- Keeps the inner rings of two bearings apart on a robot wrist's input shaft.
- Datum: the first bearing's face that looks toward the pulley.
- Shaft 15 mm. Both bearings are 6202, 11 wide; their inner rings are 21.4 mm across.
- The pulley's hub begins 46 mm from the datum, with a 2 mm shim between it and the second bearing.
- The belt pulls 63 mm from the datum. The second bearing should take as little as possible, at most 1.7 times that pull.
- An M5 screw in the shaft's end clamps the whole stack, with about 7 kN.
- A ring of 30.5 mm bore stands still around it.
- 4500 rpm, greased, closed in.
- 60 a year.

The farther apart the bearings stand, the less the second one carries. Hub, shim and bearing leave 46 − 2 − 11 = 33 mm, and I use all of it. The bearings' middles are then 44 mm apart and the belt overhangs by 24.5, so the second bearing takes (44 + 24.5) / 44 = 1.56 times the pull.

The bore is 15.1 mm, to slide on. The outside is 21 mm, just inside the inner rings' edge, so it touches nothing that stands still. On its chamfered end faces 7 kN is 53 MPa, easy for C45.

It is turned from bar in two chuckings, with 0.3 mm chamfers. Length is held to ±0.05, because it decides where the second bearing ends up.

The part in FreeCAD (millimetres):

```python
"""Wrist input spacer."""

import FreeCAD as App
import Part
from FreeCAD import Vector

BROKEN = 0.3  # chamfer of turned edges
bore, outside, length = 15.1, 21, 33

piece = Part.makeCylinder(outside / 2, length).cut(Part.makeCylinder(bore / 2, length))
rims = [e for e in piece.Edges if isinstance(e.Curve, Part.Circle)]

result = piece.makeChamfer(BROKEN, rims)
Part.show(result)
```
